Heat from a vacuum pump's motor, up to 500 W, arrives at the flat underside of its aluminium base and has to go into water. Design the plate that takes it.

Let z = 0 be the base's underside, angles counterclockwise from above.
- Base: flat out to radius 121.5, with four M5 threads at radius 106, at 70, 160, 250 and 340°.
- A round cover, radius 76, hangs 6 mm down in the middle. It must come off with the plate in place.
- Four legs screw up into the base through your plate, M10, at radius 104, at 45° and every 90°. They carry the 35 kg pump.
- Water runs in one stainless tube, 6.35 mm outside. It arrives radially at 300° and leaves at 240°, its axis at z = -5.2. It can be bent to a radius of 13 mm or more.

Water must touch stainless only. 600 a year.

Since water may touch only stainless, the tube stays whole and the plate just has to hug it. 6061-T6 conducts well and needs no coating here. The plate is a ring turned to radii 77 and 122, which clears the cover by 1 mm and reaches the base's edge.

A bed for the tube is milled into the underside, 8 mm wide and 9 mm deep with a round bottom. The bent tube drops in from below and is set in heat-conducting epoxy. The bed follows a loop of radius 88 through 272°, so that about half a metre of tube takes up heat. The loop passes inside the legs and screws with at least 6 mm of metal between.

The plate is 11 mm thick, which leaves only 2 mm between tube and base. The legs pass through 11 mm holes. The M5 heads are sunk 5.5 mm into the underside, and these screws hold the plate even with the legs off.

The part in OpenSCAD (millimetres):

```openscad
// Cooling plate. Here z = 0 is its own underside; the base's underside lies on its top, at z = 11.

$fn = 96;
eps = 0.01;

CLEAR = [[3, 3.4], [4, 4.5], [5, 5.5], [6, 6.6], [8, 9], [10, 11]];
SINK = [[5, [10, 5.5]], [6, [11, 6.2]]];  // counterbores: diameter and depth
// bolts: m, r, n, start
LEGS = [10, 104, 4, 45];
PLATE_R = 122;
PLATE_BORE_R = 77;
PLATE_T = 11;
PLATE_BOLTS = [5, 106, 4, 20];  // start counted from below: 340, 250, 160 and 70 degrees from above
TUBE_BEND = 13;
TUBE_LINK = 12;
TUBE_LOOP = 88;
TUBE_END = 156;
TUBE_ANGLE = 30;
TUBE_BED_W = 8;
TUBE_BED_H = 9;
TUBE_PIVOT = norm([TUBE_LOOP + TUBE_BEND, TUBE_LINK]);
TUBE_LEAN = asin(TUBE_BEND / TUBE_PIVOT) + asin(TUBE_LINK / TUBE_PIVOT);
TUBE_STRAIGHT = TUBE_END - sqrt(pow(TUBE_PIVOT, 2) - pow(TUBE_BEND, 2));

module circle_of(bolts) {
    for (i = [0 : bolts[2] - 1])
        rotate([0, 0, bolts[3] + 360 * i / bolts[2]])
            translate([bolts[1], 0, 0])
                children();
}

module ring(inner, outer, height, edge) {
    rotate_extrude($fn = 240)
        polygon([
            [inner + edge, 0], [outer - edge, 0],
            [outer, edge], [outer, height - edge],
            [outer - edge, height], [inner + edge, height],
            [inner, height - edge], [inner, edge]
        ]);
}

module clear(bolts) {
    circle_of(bolts)
        translate([0, 0, -eps])
            cylinder(d = lookup(bolts[0], CLEAR), h = PLATE_T + 2 * eps);
}

// Sunk from z = 0 downwards
module counterbore(bolts) {
    sink = SINK[search(bolts[0], SINK)[0]][1];
    circle_of(bolts) {
        translate([0, 0, -PLATE_T - eps])
            cylinder(d = lookup(bolts[0], CLEAR), h = PLATE_T + 2 * eps);
        translate([0, 0, -sink[1]])
            cylinder(d = sink[0], h = sink[1] + eps);
    }
}

// Section of the tube's bed, round at the top and open below
module tube_bed() {
    r = TUBE_BED_W / 2;
    hull() {
        translate([0, TUBE_BED_H - r])
            circle(r, $fn = 48);
        translate([-r, -1])
            square([TUBE_BED_W, 1]);
    }
}

module water_path() {
    for (m = [0, 1])
        mirror([m, 0, 0]) {
            // inward
            rotate([0, 0, TUBE_ANGLE])
                translate([0, TUBE_STRAIGHT - TUBE_END + eps, 0])
                    rotate([90, 0, 0])
                        linear_extrude(TUBE_STRAIGHT + eps)
                            tube_bed();
            rotate([0, 0, TUBE_ANGLE + TUBE_LEAN]) {
                // first bend
                translate([-TUBE_LINK, -TUBE_LOOP - TUBE_BEND, 0])
                    rotate([0, 0, 90])
                        rotate_extrude(angle = 90 - TUBE_LEAN)
                            translate([TUBE_BEND, 0])
                                tube_bed();
                // link
                translate([-TUBE_LINK - eps, -TUBE_LOOP, 0])
                    rotate([90, 0, 90])
                        linear_extrude(TUBE_LINK + 2 * eps)
                            tube_bed();
            }
        }
    // loop
    rotate([0, 0, TUBE_ANGLE + TUBE_LEAN - 90])
        rotate_extrude(angle = 360 - 2 * (TUBE_ANGLE + TUBE_LEAN), $fn = 240)
            translate([TUBE_LOOP, 0])
                tube_bed();
}

module plate() {
    difference() {
        ring(PLATE_BORE_R, PLATE_R, PLATE_T, 1);
        water_path();
        clear(LEGS);
        rotate([180, 0, 0])
            counterbore(PLATE_BOLTS);
    }
}

plate();
```
